This fixed half of a plug connection joins a sewer crawler to its tether, and must hold 4.4 kN, the load at which the tether breaks. Zero is the crawler's tail face, outward positive. The tail has an M20 x 1.5 hole through 14.5 mm of brass, ringed by an O-ring groove 26.5 mm across. The plug's barrel has steps of 18, 19.5 and 20.5 mm; its nose stops at 6.3 mm, the steps begin at 11.8 and 16.9 mm, and O-rings sit at 8.8 and 14.3 mm. A 3 mm key on the barrel must find its place before the contacts meet. The plug's nut has an M27 x 1.5 thread and reaches inward to 14 mm. A 12 mm contact insert with a 10 mm nose enters from inside. It lives in sewage and is plugged daily; 150 a year.

Daily plugging in sewage calls for stainless steel, and the shape is nearly all round, so it is turned from 303 bar.

The pull enters at the M27 thread and leaves at the M20 thread. The thinnest ring lies between them, in the thread relief: 17.6 mm outside and 12 mm inside, 130 mm², so 4.4 kN gives 34 MPa. A 32 mm flange covers the tail's O-ring, and two flats 30 mm apart take a spanner.

The bore steps from 20.5 to 19.5 to 18 mm, with 30 degree cones between. Each O-ring thus meets its own step only in the last 2 mm or so, which keeps the trapped air small. A 3.1 mm slot in the mouth takes the key and turns the plug to its place first. At the inner end a round notch keys the insert.

The part in build123d (millimetres):

```python
"""Tether socket."""

import math
from build123d import *

LEAD = 0.4  # lead-in chamfer
SEAL_LEAD = math.tan(math.radians(30))  # slope of every cone that a seal is pushed over
INSERT_RIB = (5, 1, 1.8)  # a round rib keys each contact insert in its shell: diameter, height, length


def seal_cone(wide, narrow, z):
    """Corners of the cone that leads an O-ring into a bore, toward -z."""
    return [(wide, z), (narrow, z - (wide - narrow) / 2 / SEAL_LEAD)]


PLUG_NOSE_D, PLUG_WAIST_D, PLUG_MOUTH_D, PLUG_THREAD, PLUG_INSERT_D = 18, 19.5, 20.5, 27, 12
PLUG_FLOOR = 3
PLUG_WAIST = 11.6
PLUG_STEP = 16.7
PLUG_MOUTH = 24
SOCKET_BACK = -12
SOCKET_SHOULDER = 1
TETHER_SOCKET = [(PLUG_INSERT_D, SOCKET_BACK, LEAD), (20, SOCKET_BACK, 1), (20, -2.5), (17.6, -2.5), (17.6, 0), (32, 0), (32, 5, 0.5), (24.6, 5), (24.6, 7.5), (PLUG_THREAD, 7.5),
                 (PLUG_THREAD, PLUG_MOUTH, 1), (PLUG_MOUTH_D, PLUG_MOUTH, 0.6), *seal_cone(PLUG_MOUTH_D, PLUG_WAIST_D, PLUG_STEP), *seal_cone(PLUG_WAIST_D, PLUG_NOSE_D, PLUG_WAIST),
                 (PLUG_NOSE_D, PLUG_FLOOR), (10, PLUG_FLOOR), (10, SOCKET_SHOULDER), (PLUG_INSERT_D, SOCKET_SHOULDER)]  # M20 x 1.5 in the body, M27 x 1.5 for the nut
SOCKET_FLATS = 30
KEY_SLOT_W = 3.1
KEY_SLOT_Z = 17.4


def corners(points):
    """A turned section as (radius, z) corners, its chamfers cut."""
    plain, out = [Vector(p[0] / 2, p[1]) for p in points], []
    for i, p in enumerate(points):
        around = (plain[i - 1], plain[(i + 1) % len(plain)]) if len(p) > 2 else ()
        out += [plain[i] + (q - plain[i]).normalized() * p[2] for q in around] or [plain[i]]
    return [(round(v.X, 4), round(v.Y, 4)) for v in out]


def half_section(points):
    with BuildSketch(Plane.XZ) as section:
        with BuildLine():
            Polyline(*corners(points), close=True)
        make_face()
    return section.sketch


def hub_keyway(width, to, low, high):
    with BuildPart() as room:
        with Locations((0, 0, low)):
            Box(to, width, high - low, align=(Align.MIN, Align.CENTER, Align.MIN))
    return room.part


def rib_centre(insert_d):
    return insert_d / 2 + INSERT_RIB[1] - INSERT_RIB[0] / 2


def insert_rib(insert_d, z, toward, play=0):
    """The rib on the +x side of an insert, or its notch; it runs from z toward +z (1) or -z (-1)."""
    with BuildPart() as rib:
        with BuildSketch(Plane.XY.offset(z)):
            with Locations((rib_centre(insert_d), 0)):
                Circle((INSERT_RIB[0] - play) / 2)
        extrude(amount=toward * (INSERT_RIB[2] - 5 * play))
    return rib.part


with BuildPart() as socket:
    revolve(half_section(TETHER_SOCKET), axis=Axis.Z)
    Box(SOCKET_FLATS, 40, 60, mode=Mode.INTERSECT)
    add(hub_keyway(KEY_SLOT_W, SOCKET_FLATS / 2, KEY_SLOT_Z, PLUG_MOUTH), mode=Mode.SUBTRACT)
    add(insert_rib(PLUG_INSERT_D, SOCKET_BACK, 1), mode=Mode.SUBTRACT)

result = socket.part
```
